Design the fixed part of a small outrunner motor: it carries stator and bearings and bolts to an arm. Heights are from the arm's upper face, on the motor's axis.

- Arm, 5 mm thick: four M3 × 8 screws from below, on a 16 mm circle.
- Two ball bearings, 4 × 9 × 4 mm, at heights 2.4 to 6.4 and 9 to 13. They are preloaded toward each other with about 25 N.
- Stator: bore 10.8 mm, from height 5.9 to 11.9. Its windings hang down to 4.35 mm.
- Three leads leave toward the craft's middle, between two of the screws.

The propeller pulls up with 14 N, and the stator's reaction is 0.19 N m at peak. A screw on the shaft's lower end must be reachable from below. The craft takes 8,000 a year, and weight counts.

Between a 9 mm bearing and a 10.8 mm stator bore there is room for a wall of only 0.88 mm, so I use a strong light alloy, 7075-T6. It is mostly round, so it is turned; the lobes are milled while the column is still solid.

Each bearing enters from its own end and stops against a web 2.6 mm long, which takes the preload. The seats are 8.99 mm, a light press, with undercuts so that the rings bear on flat faces. The lower end stays open for the shaft's screw.

The stator rests on a shoulder at 5.9 mm and is glued on. Peak torque puts 190 / (204 × 5.4) = 0.17 MPa on the glue.

Four lobes, 4.8 mm across, hold the threads. At 3.2 mm high they take the screws' full 3 mm and stay below the windings. The gaps between them let leads and air out.

CAD program (FreeCAD, mm):

```python
"""Motor base."""

import math
import FreeCAD as App
import Part
from FreeCAD import Vector

MOTOR_PCD = 16  # motor mount standard 16 x 16, M3: opposite holes are 16 apart
GLUE = 0.02  # bond line
BEARING_OD = 9
BEARING_W = 4
BEARING_SEAT_D = BEARING_OD - 0.01  # N7
LOWER_BEARING_Z, UPPER_BEARING_Z = 2.4, 9
UNDERCUT_W, UNDERCUT_DEPTH = 0.6, 0.1  # at the floors of the seats: the rings bear on faces, not on fillets
LOBE_D, LOBE_H, LOBE_BLEND = 4.8, 3.2, 2.6
BASE_HUB_D = 12.2
COLUMN_D = 10.8
COLUMN_H = UPPER_BEARING_Z + BEARING_W
COLUMN_WEB_D = 7.8  # between the bearings
LEAD_IN = 0.3
STATOR_Z = 5.9

Z = Vector(0, 0, 1)


def polar(radius, angle):
    """The point at radius and angle (degrees) in the XY plane."""
    a = math.radians(angle)
    return Vector(radius * math.cos(a), radius * math.sin(a), 0)


def blend(start, end, centre):
    """The short arc of radius LOBE_BLEND from start to end."""
    middle = centre + ((start + end) * 0.5 - centre).normalize() * LOBE_BLEND
    return Part.Arc(start, middle, end).toShape()


def section(points):
    """A half section (radius, height) to revolve about z."""
    return Part.Face(Part.makePolygon([Vector(r, 0, z) for r, z in points + points[:1]]))


hub, column, seat, web = BASE_HUB_D / 2, COLUMN_D / 2 - GLUE, BEARING_SEAT_D / 2, COLUMN_WEB_D / 2
pitch, lobe = MOTOR_PCD / 2, LOBE_D / 2

# The blends are tangent to the hub and to the lobes
blend_r = hub + LOBE_BLEND
lobe_reach = lobe + LOBE_BLEND
blend_angle = math.degrees(math.acos((pitch**2 + blend_r**2 - lobe_reach**2) / (2 * pitch * blend_r)))

star = []
for angle in (45, 135, 225, 315):
    centre = polar(pitch, angle)
    before, after = polar(blend_r, angle - blend_angle), polar(blend_r, angle + blend_angle)
    hub_in, hub_out = polar(hub, angle - blend_angle), polar(hub, angle + blend_angle)
    lobe_in = centre + (before - centre) * (lobe / lobe_reach)
    lobe_out = centre + (after - centre) * (lobe / lobe_reach)
    star += [
        blend(hub_in, lobe_in, before),
        Part.Arc(lobe_in, polar(pitch + lobe, angle), lobe_out).toShape(),
        blend(lobe_out, hub_out, after),
        Part.Arc(hub_out, polar(hub, angle + 45), polar(hub, angle + 90 - blend_angle)).toShape(),
    ]
base = Part.Face(Part.Wire(star)).extrude(Vector(0, 0, LOBE_H))

post = section([(0, LOBE_H), (hub - 0.2, LOBE_H), (hub - 0.2, STATOR_Z), (column, STATOR_Z), (column, COLUMN_H - LEAD_IN), (column - LEAD_IN / 2, COLUMN_H), (0, COLUMN_H)])
base = base.fuse(post.revolve(Vector(0, 0, 0), Z, 360)).removeSplitter()

bore = [(seat + LEAD_IN, 0), (seat, LEAD_IN), (seat, LOWER_BEARING_Z + BEARING_W), (web, LOWER_BEARING_Z + BEARING_W), (web, UPPER_BEARING_Z), (seat, UPPER_BEARING_Z), (seat, COLUMN_H - LEAD_IN), (seat + LEAD_IN / 2, COLUMN_H)]
base = base.cut(section([(0, 0), *bore, (0, COLUMN_H)]).revolve(Vector(0, 0, 0), Z, 360))
for z in (LOWER_BEARING_Z + BEARING_W - UNDERCUT_W, UPPER_BEARING_Z):
    base = base.cut(Part.makeCylinder(seat + UNDERCUT_DEPTH, UNDERCUT_W, Vector(0, 0, z)))
for angle in (45, 135, 225, 315):
    base = base.cut(Part.makeCylinder(3 / 2, LOBE_H, polar(pitch, angle)))

result = base.removeSplitter()
Part.show(result)
```
